A clear dog crate needs a back wall that lets air through but no opening wider than 10 mm. It stands upright between two plates 426 mm apart, and lips 38 mm high cover its top and bottom in channels at least 6.5 mm wide. The two vertical corner axes are 439 mm apart, and the wall must end 0.5 mm short of each so that it can swing. On the left, seen from outside the crate, a hinge leaf is cemented to the inner face and reaches 22 mm from the axis. On the right a removable corner profile slides over the edge, reaching 18 mm, and hooks a 2 mm barb into the outer face with its square side 11.3 mm from the edge. The dog may lean on the wall with 100 N. One goes into each of 300 crates a year.

The channels take 6 mm sheet, and cast acrylic is clear, polishes well and accepts the cemented hinge. The panel is routed to 438 x 426 mm.

Four slots, 340 x 6 mm at 35 mm pitch, give about 80 cm² of air. They sit in the upper half, 248 to 353 mm above the lower edge, below the upper lip. Their ends stop 27 mm short of the hinge leaf. The bars between them are 29 mm wide. A 100 N push on the middle of one, with its ends held, gives 100 × 340 / 8 / 169 = 25 MPa. Acrylic breaks near 70, but the slot ends see more than the bar, so I would test it.

For the barb I cut a groove 6 mm wide and 2 mm deep, 11 mm from the free edge, over the full height so that the profile can slide in from the top. The 1 mm chamfers on both faces ease the panel into the channels and the profile.

The model, in CadQuery:

```python
"""Rear panel, lying on its inner face; x = 0 is its middle, y = 0 its lower edge."""

import cadquery as cq

WIDTH = 470
HEIGHT = 438
T = 6  # cast sheet, accepted from 5.6 to 6.35
EASE = 1  # chamfer on both faces, round the outline and the slots; it also leads the panel into the channels and the corner profile
LIP_PLAY = 0.5  # outside a wall; the thickest sheet leaves 0.15
KNUCKLE_R = 3
INNER_Y = WIDTH / 2 - 2 * T - LIP_PLAY
CORNER_Y = INNER_Y - KNUCKLE_R
FOLD_GAP = 1
WALL_H, WALL_R = HEIGHT - 2 * T, 2
END_W = 2 * CORNER_Y - FOLD_GAP
SLOT_W, SLOT_PITCH, SLOTS = 6, 35, 4
REAR_SLOT_L = 340
WALL_SLOT_Z = 359  # middle of the top slot, from the underside of the lower plate
GROOVE_IN, GROOVE_W, GROOVE_DEPTH = 11, 6, 2  # along the free edge, under the corner profile


def vent_places(top_z):
    """Centres of a panel's slots, from its lower edge."""
    return [(0, top_z - T - k * SLOT_PITCH) for k in range(SLOTS)]


def groove(edge_x):
    """For the corner profile's barb, in the outer face beside the edge at edge_x."""
    x = edge_x - (GROOVE_IN + GROOVE_W / 2)
    return cq.Workplane("XY", origin=(x, WALL_H / 2, T)).box(GROOVE_W, WALL_H, 2 * GROOVE_DEPTH)


panel = (
    cq.Workplane("XY")
    .box(END_W, WALL_H, T, centered=(True, False, False))
    .edges("|Z")
    .fillet(WALL_R)
    .pushPoints(vent_places(WALL_SLOT_Z))
    .slot2D(REAR_SLOT_L, SLOT_W)
    .cutBlind(T)
    .faces("|Z")
    .edges()
    .chamfer(EASE)
    .cut(groove(END_W / 2))
)

result = panel
```
